Inside a small walking toy, this lever turns the motion of a crank into the swing of the left arm. Datum: the shoulder axis, with x outward from a plane 0.3 mm outside the moving leg; y rearward, z up; mm.

- Crank boss: 4.85 diameter, reaching out to x 3.5. Its centre circles at 2 radius about y 2.8, z -9.6.
- The arm should swing about 30 degrees, from nearly plumb to forward. Its weight, about 1 g, is all that holds the lever to the boss.
- Bearings: two plain ABS bores of 4.05, at x 3.8 to 5.0 and 8.5 to 9.7, split along y 0 so that the lever is laid in.
- Arm socket: from x 9.9 to 17.4, 3.7 diameter with a flat 1.25 above the axis when the arm hangs plumb. From x 13.6 ribs narrow it to 3.53.
- The body's roof is at z 2.7.
- It runs dry. 50,000 a year.

With only a gram or so to bring the arm back, friction matters most, so I choose acetal, which slides dry in the ABS bores. It is injection moulded in one piece, in a mould that opens along the shaft.

A curved finger 3.5 mm wide reaches round the front of the crank boss. Its inner face has a radius of 7.4 mm about a point 8.0 mm from the shoulder. As the boss circles, that point moves between about 30 and 60 degrees behind plumb, which gives the 30 degrees of swing as long as the finger follows the boss. Near plumb it may not: the arm hangs outside both bearings and loads them with more than twice its weight, and within about 6 degrees of plumb their friction can hold it. The sure swing is then only about 25 degrees, from 6 to 31 forward, which is 5 short of the brief. So the finger must be set 6 degrees further round from the flat, with ARM_POSE at 36 instead of 30. The arm then swings from about 7 to 37 degrees forward, where its weight can overcome the friction, and the finger moves inside the body just as before. The finger thins from 2.9 mm at its root to 1.4 at the tip.

The shaft is 3.8 mm at the finger and tapers slightly outward, which leaves 0.26 to 0.38 of play in its bearings. The finger stops 0.3 mm short of the inner bearing, which keeps the lever from moving outward. The last 6 mm is 3.6 mm across with one flat, so it enters the arm only one way round and is 0.07 mm tight on the ribs. A 0.3 mm chamfer leads it in.

The model, in FreeCAD:

```python
"""Left lever."""

import math

import FreeCAD as App
import Part
from FreeCAD import Vector

FINE_DRAFT = 0.6  # degrees, on the shaft
PLAY = 0.25  # on the diameter of a moulded running fit
GAP = 0.2  # the end in the arm is this much thinner than the shaft
LEAD_IN = 0.3
SLOT_PLAY = 0.3
CRANK_Y, CRANK_Z, THROW = 2.8, 41.2, 2.0
BLADE_X, BLADE_THICK = 8.6, 2.1
HIP_HOLE = 5.1
SHOULDER_Z, ARM_X = 50.8, 21.7
SOCKET_PROUD = 0.8
SOCKET_DEEP = 6.0
ARM_POSE = 30  # the upper arm's lead when its crank boss is lowest
LEVER_D, LEVER_FLAT, LEVER_HUB = 3.8, 0.6, 4.8
KEY_D = LEVER_D - GAP
LEVER_X, FINGER_WIDE = BLADE_X + BLADE_THICK + SLOT_PLAY, 3.5
FINGER_R, FINGER_CENTRE, FINGER_SWEEP = 7.4, 8.0, 142  # the face that lies on the crank boss
FINGER_THICK = (2.9, 2.8, 1.4)  # at its root, middle and tip
CRANK_BOSS = HIP_HOLE - PLAY
X_AXIS = Vector(1, 0, 0)


def step(at, length, angle):
    return at[0] + length * math.cos(math.radians(angle)), at[1] + length * math.sin(math.radians(angle))


def finger_angle(crank):
    """How far behind the plumb line the centre of a lever's finger lies when it rests on the boss; crank 0 is boss up."""
    y, z = step((CRANK_Y, CRANK_Z - SHOULDER_Z), THROW, 90 + crank)
    far, between = math.hypot(y, z), FINGER_R - CRANK_BOSS / 2
    return math.degrees(math.atan2(y, -z) + math.acos((FINGER_CENTRE**2 + far**2 - between**2) / (2 * FINGER_CENTRE * far)))


FINGER_SET = finger_angle(180) + ARM_POSE


def make_key(x, d, length):
    """The lever's end: round with one flat."""
    key = Part.makeCylinder(d / 2, length, Vector(x, 0, 0), X_AXIS)
    return key.cut(Part.makeBox(length, 2 * d, d, Vector(x, -d, d / 2 - LEVER_FLAT)))


def make_finger():
    centre, start = step((0, 0), FINGER_CENTRE, FINGER_SET - 90), FINGER_SET + 90
    angles = [start + FINGER_SWEEP * k / 2 for k in range(3)]
    face = [Vector(0, *step(centre, FINGER_R, angle)) for angle in angles]
    back = [Vector(0, *step(centre, FINGER_R + thick, angle)) for thick, angle in zip(FINGER_THICK, angles)]
    # the tip is a half round that runs on from the face
    tip_r = FINGER_THICK[2] / 2
    tip_centre = step(centre, FINGER_R + tip_r, angles[2])
    tip = Vector(0, *step(tip_centre, tip_r, angles[2] + 90))
    outline = Part.Wire([
        Part.Arc(*face).toShape(),
        Part.Arc(face[2], tip, back[2]).toShape(),
        Part.Arc(back[2], back[1], back[0]).toShape(),
        Part.LineSegment(back[0], face[0]).toShape(),
    ])
    return Part.Face(outline).extrude(Vector(FINGER_WIDE, 0, 0))


def make_left_lever():
    journal = ARM_X - SOCKET_PROUD - LEVER_X
    hub = Part.makeCylinder(LEVER_HUB / 2, FINGER_WIDE, Vector(0, 0, 0), X_AXIS)
    length = journal - FINGER_WIDE
    shaft = Part.makeCone(
        LEVER_D / 2,
        LEVER_D / 2 - length * math.tan(math.radians(FINE_DRAFT)),
        length,
        Vector(FINGER_WIDE, 0, 0),
        X_AXIS,
    )
    key = make_key(journal, KEY_D, SOCKET_DEEP)
    lever = hub.multiFuse([make_finger(), shaft, key]).removeSplitter()
    end = journal + SOCKET_DEEP
    return lever.makeChamfer(LEAD_IN, [e for e in lever.Edges if e.CenterOfMass.x > end - 0.001])


result = make_left_lever()
Part.show(result)
```
